At each end of a robot's push rod, a stepped pin crosses a fork with two prongs. Distances count from the fork's middle. The prongs reach from 19 to 64 mm on each side, and both are bored 50. The pin comes in from one side and fills that prong. It then carries a spherical bearing of 40 bore, 28 wide, against a 50 shoulder, and ends 40 from the middle on the far side, 39.96 thick, with an M12 thread 26 deep in its end. Design the piece that supports this end in the far prong and also clamps the bearing's inner ring. The rod pushes and pulls with up to 53 kN, shared by the prongs. Sixty a year are needed.

The pin's end is 40 thick and the bore is 50, so a sleeve between them does both jobs. It is turned from C45 bar and zinc-plated.

Outside it measures 49.96, which slides into the bore with 0.04 of play. Inside, a 40 bore 28 deep goes over the pin. The prong backs the pin only from 19 to 40, and half of 53 kN on 40 x 21 mm of pin is 32 MPa, which is light.

The sleeve's open end meets the bearing's inner ring 14 from the middle. Its other end is a floor 20 thick with a 13.5 hole for an M12 screw. The floor stands 2 mm off the pin's end, so the screw's whole pull goes through the sleeve into the ring and never stops on the pin. The sleeve ends 62 from the middle, 2 inside the prong's outer face.

CAD program (build123d, mm):

```python
"""Pin sleeve."""

import math
from build123d import *

EASY = 0.04
CLEAR = {3: 3.4, 4: 4.5, 5: 5.5, 6: 6.6, 8: 9, 10: 11, 12: 13.5, 16: 17.5, 20: 22}
FEATURES = []


def note(kind, **sizes):
    FEATURES.append({"kind": kind, **sizes})


def outline(corners, radius=0):
    """A sketch through corners (x, y) or (x, y, radius)."""
    points = [Vector(*c[:2]) for c in corners]
    if sum(a.cross(b).Z for a, b in zip(points, points[1:] + points[:1])) < 0:
        return outline(corners[::-1], radius)
    turns = []
    for k, (corner, p) in enumerate(zip(corners, points)):
        r = corner[2] if len(corner) > 2 else radius
        a, b = (points[k - 1] - p).normalized(), (points[(k + 1) % len(points)] - p).normalized()
        half = math.acos(max(a.dot(b), -1)) / 2
        turns.append((p + a * (r / math.tan(half)), p + (a + b).normalized() * (r / math.sin(half) - r), p + b * (r / math.tan(half))) if r else (p,))
    return closed(turns)


def closed(turns):
    edges = []
    for turn, following in zip(turns, turns[1:] + turns[:1]):
        if len(turn) == 3:
            edges.append(Edge.make_three_point_arc(*turn))
        if (following[0] - turn[-1]).length > 1e-6:
            edges.append(Edge.make_line(turn[-1], following[0]))
    return Face(Wire(edges))


def stepped(start, steps, edge, outside):
    """Corners (radius, z) of steps (diameter, up to z), with a lead-in on each edge that stands out."""
    corners, sign = [], 1 if outside else -1
    for k, (d, end) in enumerate(steps):
        r = d / 2
        first = edge and (k == 0 or sign * (d - steps[k - 1][0]) > 2 * edge)
        last = edge and (k == len(steps) - 1 or sign * (d - steps[k + 1][0]) > 2 * edge)
        corners += [(r - sign * edge, start), (r, start + edge)] if first else [(r, start)]
        corners += [(r, end - edge), (r - sign * edge, end)] if last else [(r, end)]
        start = end
    return corners


def turn(start, outside, inside=(), edge=0.5):
    """A round piece along z: steps (diameter, up to z) outside and inside."""
    note("turn", start=start, outside=outside, inside=inside, edge=edge)
    hollow = stepped(start, inside, edge, False) if inside else [(0, start), (0, outside[-1][1])]
    revolve(Plane.XZ * outline(stepped(start, outside, edge, True) + hollow[::-1]), Axis.Z)


BEARINGS = {  # bore, outside, width, grams, name
    "6003": (17, 35, 10, 40, "ball bearing 6003-2RS"),
    "6004": (20, 42, 12, 70, "ball bearing 6004-2RS"),
    "6007": (35, 62, 14, 155, "ball bearing 6007-2RS"),
    "6010": (50, 80, 16, 260, "ball bearing 6010-2RS"),
    "6011": (55, 90, 18, 390, "ball bearing 6011, open"),
    "6014": (70, 110, 20, 600, "ball bearing 6014-2RS"),
    "61852": (260, 320, 28, 4800, "ball bearing 61852, sealed"),
    "32014": (70, 110, 25, 840, "taper roller bearing 32014 X"),
    "32006": (30, 55, 17, 170, "taper roller bearing 32006 X"),
    "3206": (30, 62, 23.8, 290, "double-row angular contact ball bearing 3206"),
    "22208": (40, 80, 28, 570, "sealed spherical roller bearing BS2-2208-2RS"),
}
EYE_BORE, EYE_SEAT, EYE_W = BEARINGS["22208"][:3]
PRONG_Y = 64
PIN_D = 50

with BuildPart() as sleeve:
    turn(-PRONG_Y + 2, [(PIN_D - EASY, -EYE_W / 2)], [(CLEAR[12], -42), (EYE_BORE, -EYE_W / 2)])

result = sleeve.part
```
